Grippers bolt to this turning end piece of a robot wrist, which holds 12 kg. Depths are measured back from the tool face.

- Tool side: ISO 9409-1-40-4-M6, pin hole at 270°. On the same 40 mm circle, a fifth M6 at 75° and M3 at 0° and 180°.
- Lip seal for 50 mm, from 6 to 10 mm deep.
- Crossed rollers: 3.5 mm across on a 55 mm circle, centred at 13.5 mm. This part supplies the whole inner groove.
- Gear cup behind: 42.6 mm outside; its hub, 27.2 mm across, seats at 12.2 mm, with a spigot of 11.99 x 2.8 mm and eight M4 screws on a 19.5 mm circle.
- Torque: 11 N m steady, 44 N m peak. Tilting moment at the rollers: 14 N m.
- Grease behind, IP67 in front; keep it light.
- 3,000 a year.

The rollers and the seal both run directly on this part, so it is 42CrMo4, turned and drilled soft. The raceway is hardened, then ground with the tool's pilot and face. The pilot is 49.98 mm across and hard-chromed, and its rear part is the seal's track.

The tool's recess is 25 mm across and 7.5 mm deep. It leaves a 4.7 mm web to the gear's seat, tapped through for the M4 screws. Thread locker seals those holes. The gear's 12 mm pilot bore is blind, with 1.7 mm left under the recess.

At 44 N m each M4 screw must hold 44/0.00975/8 = 564 N by friction. That needs 3.8 kN of preload at a friction of 0.15, so tightening must be controlled.

Seven pockets drilled from behind, between the tool's threads, save about 18 g. They stop 2.4 mm short of the tool face, which stays closed.

The part in build123d (millimetres):

```python
"""Tool flange. Its axis is z, measured from the wrist centre; the tool face is at z = 90 and looks up, so a depth in the brief is 90 - z."""

import math
from collections import namedtuple
from build123d import *

PILOT = 0.01
LEAD = 0.3  # lead-in chamfer
HUB_SPIGOT = 2.8  # how far a flexspline's hub reaches into the bore that centres it
PITCH = {2.5: 0.45, 3: 0.5, 4: 0.7, 5: 0.8, 6: 1}  # ISO metric coarse
ROLLER_D = 3.5
LAND = 0.5
VEE = ROLLER_D / math.sqrt(2)  # half diagonal of the raceway's square
Race = namedtuple("Race", "r z rollers ring")
TURN_RACE = Race(27.5, 76.5, 42, 4)
FLANGE_R, FLANGE_FACE, FLANGE_BOLT_R, RECESS_R, RECESS_FLOOR = 25, 90, 20, 12.5, 82.5
TURN_WEB = 77.8
TURN_PILOT_R = 6
TURN_FLEX_R = 21
Holes = namedtuple("Holes", "r angles z way d depth kind", defaults=["plain"])


def steps(first, step, count):
    return [first + step * k for k in range(count)]


TOOL_THREADS = Holes(FLANGE_BOLT_R, [45, 75, 135, 225, 315], FLANGE_FACE, -1, 6, 8.5, "tapped")
TOOL_PIN = Holes(FLANGE_BOLT_R, [270], FLANGE_FACE, -1, 6, 8, "reamed")
TOOL_SMALL = Holes(FLANGE_BOLT_R, [0, 180], FLANGE_FACE, -1, 3, 5, "tapped")
TURN_HUB_THREADS = Holes(9.75, steps(0, 45, 8), RECESS_FLOOR, -1, 4, RECESS_FLOOR - TURN_WEB, "tapped through")
FLANGE_POCKETS = Holes(18.2, [20, 105, 160, 200, 340], TURN_WEB, 1, 7, 9.8, "flat")  # between the tool's threads, to save weight
PIN_SIDE_POCKETS = FLANGE_POCKETS._replace(angles=[247.5, 292.5], d=5.5)
OVER = Rot(180, 0, 0)


def polar(r, angle):
    return r * math.cos(math.radians(angle)), r * math.sin(math.radians(angle))


def spots(group, z=None):
    return [Pos(*polar(group.r, a), group.z if z is None else z) for a in group.angles]


def chamfered(profile):
    """The corners of a profile of (r, z) or (r, z, chamfer)."""
    points = []
    for k, (r, z, *size) in enumerate(profile):
        for other in (profile[k - 1], profile[(k + 1) % len(profile)]) if size else ():
            share = size[0] / math.dist((r, z), other[:2])
            points.append((r + (other[0] - r) * share, z + (other[1] - z) * share))
        if not size:
            points.append((r, z))
    return points


def section(profile):
    """Half a section of a round piece."""
    with BuildSketch(Plane.XZ) as sketch:
        with BuildLine():
            Polyline(*chamfered(profile), close=True)
        make_face()
    return sketch.sketch


def drill_size(group):
    if group.kind.startswith("tapped"):
        return round(group.d - PITCH[group.d], 2)
    return round(group.d - 0.2, 1) if group.kind == "reamed" else group.d


def drill_depth(group):
    """How deep the drill's full diameter goes in a blind hole."""
    return group.depth + (1.6 * PITCH[group.d] if group.kind == "tapped" else 0.6)


def drill_point(d):
    return d / 2 / math.tan(math.radians(70))


def holes(*groups):
    """What drills, taps and reamers take out."""
    tools = []
    for group in groups:
        r, core = group.d / 2, drill_size(group) / 2
        profile = [(0, 0), (r, 0), (r, -group.depth), (0, -group.depth)]
        if group.kind in ("tapped", "reamed"):
            floor = -drill_depth(group)
            mouth = [(r + LEAD, 0), (r, -LEAD)] if group.kind == "reamed" or group.r == 0 else [(r, 0)]
            profile = [(0, 0), *mouth, (r, -group.depth), (core, -group.depth), (core, floor), (0, floor - drill_point(2 * core))]
        with BuildPart() as tool:
            revolve(section(profile), Axis.Z)
        tools += [spot * (tool.part if group.way < 0 else OVER * tool.part) for spot in spots(group)]
    return tools


def inner_raceway(race):
    """The vee groove, upward, with a relief at its root for the grinding wheel."""
    land, root = race.r - LAND, race.r - VEE
    return [(land, race.z - VEE + LAND), (root + LAND, race.z - LAND), (root - 0.1, race.z - LAND), (root - 0.1, race.z + LAND), (root + LAND, race.z + LAND), (land, race.z + VEE - LAND)]


TURN_SKIRT_R, TURN_SKIRT_END, TURN_PILOT_FLOOR = TURN_FLEX_R + 1.3, TURN_RACE.z - 3, TURN_WEB + HUB_SPIGOT + 0.2
FLANGE_PROFILE = [
    (0, TURN_PILOT_FLOOR), (TURN_PILOT_R, TURN_PILOT_FLOOR), (TURN_PILOT_R, TURN_WEB, LEAD), (TURN_SKIRT_R, TURN_WEB, 0.5), (TURN_SKIRT_R, TURN_SKIRT_END), (TURN_RACE.r - LAND, TURN_SKIRT_END, LEAD),
    *inner_raceway(TURN_RACE), (TURN_RACE.r - LAND, TURN_RACE.z + 3, LEAD), (FLANGE_R - PILOT, TURN_RACE.z + 3), (FLANGE_R - PILOT, FLANGE_FACE, 1),
    (RECESS_R, FLANGE_FACE, 0.8), (RECESS_R, RECESS_FLOOR), (0, RECESS_FLOOR)]

with BuildPart() as flange:
    revolve(section(FLANGE_PROFILE), Axis.Z)
    add(holes(TOOL_THREADS, TOOL_PIN, TOOL_SMALL, TURN_HUB_THREADS, FLANGE_POCKETS, PIN_SIDE_POCKETS), mode=Mode.SUBTRACT)

result = flange.part
```
